The two side frames of the landing gear are tied together by three identical members, and this is the one to design. Measure everything from its middle.

Each end enters a 16.1 mm socket whose floor lies 130 mm out. The sockets are bonded, and each has a horizontal 4 mm cross hole at 119 mm for a spring pin. On two of the three, hangers for the cargo plate are bonded at 55 mm left and right, with the same cross hole.

The worst landing puts 420 N on a front foot, 148 mm outside the leg's knee. Assume that this member takes the whole moment. The cargo adds 110 N at each hanger; the knees are 145 mm from the middle. Every gram counts, and it will get wet. Quantity: 6,000 a year.

The foot gives 420 × 0.148 = 62 N m and the cargo 110 × 0.09 = 10 N m, both bending the member the same way: 72 N m in all. The sockets ask for 16 mm outside.

With a 1.5 mm wall the section modulus is 227 mm³ and the stress 317 MPa. 7075-T6 yields near 500 MPa, so drawn tube in that alloy holds. A 1 mm wall would reach 433 MPa, too close for a rough landing.

The tube is 259.5 mm long, 0.5 mm less than from socket floor to socket floor. The full 260 mm would leave no play at its ends, and the pins forgive only 0.05 mm, so a tube sawn a little long would keep them out. Saw it to 259.5 ± 0.2 mm, and drill it in a jig that centres it. Its four cross holes are 4.1 mm, so the pins slip through the tube and grip only in the fittings. They run horizontally, through the sides that vertical bending hardly stresses. One drilling pattern serves all three places; in the rear tube the two inner holes stay empty.

Bare 7075 pits in the wet, so the tube is anodised after drilling. Left open, the rear tube's empty holes would let water in, and with the ends bonded shut some 10 g of it would stay there. Spring pins are hollow and slit, so they leak too. Once the pins are in, their ends and the empty holes are therefore shut with a dab of the sockets' adhesive.

The part in CadQuery (millimetres):

```python
"""Cross tube."""

import cadquery as cq

SPRING_PIN_PASS = 4.1
KNEE_X = 145
LEG_D = 16
LEG_WALL = 1.5
TEE_FLOOR = 15
TEE_PIN_AT = 26
CROSS_PLAY = 0.5  # between the cross tube and its two socket floors, both ends together
HANGER_X = 55
CROSS_L = 2 * (KNEE_X - TEE_FLOOR) - CROSS_PLAY

pins = [(CROSS_L / 2 + s * x, 0) for s in (-1, 1) for x in (HANGER_X, KNEE_X - TEE_PIN_AT)]
pin_holes = cq.Workplane("XZ").pushPoints(pins).circle(SPRING_PIN_PASS / 2).extrude(LEG_D, both=True)

# once it is pinned, adhesive shuts the pins' ends and the rear tube's empty holes
result = (
    cq.Workplane("YZ")
    .circle(LEG_D / 2)
    .circle(LEG_D / 2 - LEG_WALL)
    .extrude(CROSS_L)
    .cut(pin_holes)
)
```
